When a robot's shoulder overruns, a steel pin hanging from the arm strikes a fixed stop. This part holds that pin in the arm.

- Pin: 20 mm, pressed in, its axis 72 mm from the shoulder axis. It hangs 38 mm out below, in a urethane sleeve 32 mm across, and is struck over the last 18.
- Blow: along the circle about the shoulder, either way. 5.5 kN at the drive's peak; in a crash the S355 pin bends.
- Arm: an aluminium pocket open at the top, with two M8 threads on the 72 mm radius, 29° to each side of the pin. A window between them, 33 mm wide, lets the bent pin through with its sleeve.
- Room: between radii of 54 and 90 mm.
- After a crash it is drawn out upward with the pin, with the arm in place. Only the top can be reached.
- One per robot, 300 a year.

The aluminium arm can't hold a pin that is meant to bend, so a steel block spreads the blow. I mill it from C45 flat and blacken it.

In plan it is a curved slot shape, 33 mm wide, following the 72 mm radius. That keeps it between 55.5 and 88.5 mm, inside the room. Its round ends bear on the pocket's ends and take the sideways force, so the screws see only the tipping moment. A fully bent pin gives about 20³ / 6 × 345 = 460 N·m. Over the 70 mm between the screws that is 6.6 kN, which an M8 bears.

The block is 25 mm thick, to grip the pin over more than its diameter. The screw heads lie in counterbores 9 mm deep. An M6 thread beside the pin takes a puller, since nothing can push from below. A 0.5 mm chamfer leads the block into its pocket.

CAD program (OpenSCAD, mm):

```openscad
/*
Shoulder holder, drawn upside down: its top, with the screw heads, is on z = 0, and the pin stands out toward +z.
The origin is on the pin's axis, and the shoulder axis is at x = -72.
*/

$fn = 96;
eps = 0.01;

PITCH = 1;  // M6, ISO 261 coarse
CLEAR = 9;  // M8, ISO 273 medium
DRILL_POINT = 140;
LEAD_IN = 0.5;

// The shoulder pin; its holder curves about the joint's axis
pin_d = 20;
pin_radius = 72;
pin_seat = 25;
pin_buffer = 32;

PIN_SWAY = 11;
HOLDER_PULLER = 19;
PULLER_TAP = 12;
HEAD_SEAT = [14, 9];

holder_wide = pin_buffer + 1;
// How far a holder's screws stand from its pin: beyond the ends of the window.
holder_bolt = PIN_SWAY + holder_wide / 2 + CLEAR;
// How far the centres of the holder's round ends are from the pin.
holder_half = holder_bolt - 3;


// The length of a drill's point.
function point(d, angle = DRILL_POINT) = d / 2 / tan(angle / 2);

// The angle about the joint's axis of a way along the holder.
function turn(way) = way / pin_radius * 180 / PI;

// The place that far from the pin, along its holder.
module aside(way) {
    translate([-pin_radius, 0, 0])
        rotate([0, 0, turn(way)])
            translate([pin_radius, 0, 0])
                children();
}

module through(d, depth) {
    translate([0, 0, -eps])
        cylinder(d = d, h = depth + eps);
}

module tapped(size, depth) {
    d = size - PITCH;
    deep = depth + 3 * PITCH;
    rotate_extrude()
        polygon([
            [0, -1], [size / 2, -1], [size / 2, depth],
            [d / 2, depth], [d / 2, deep], [0, deep + point(d)]
        ]);
}

// The holder's cross section, chamfered at the end toward the pin's tip.
module holder_section() {
    r = holder_wide / 2;
    polygon([
        [-r, 0], [r, 0], [r, pin_seat - LEAD_IN], [r - LEAD_IN, pin_seat],
        [-r + LEAD_IN, pin_seat], [-r, pin_seat - LEAD_IN]
    ]);
}

// A bowed slot about the pin, with round ends.
module holder_body() {
    translate([-pin_radius, 0, 0])
        rotate([0, 0, -turn(holder_half)])
            rotate_extrude(angle = 2 * turn(holder_half), $fn = 360)
                translate([pin_radius, 0])
                    holder_section();

    for (side = [-1, 1])
        aside(side * holder_half)
            rotate_extrude()
                intersection() {
                    holder_section();
                    square([holder_wide, pin_seat]);
                }
}

difference() {
    holder_body();

    through(pin_d, pin_seat + eps);

    for (side = [-1, 1])
        aside(side * holder_bolt) {
            through(CLEAR, pin_seat + eps);
            through(HEAD_SEAT[0], HEAD_SEAT[1]);
        }

    aside(HOLDER_PULLER)
        tapped(6, PULLER_TAP);
}
```
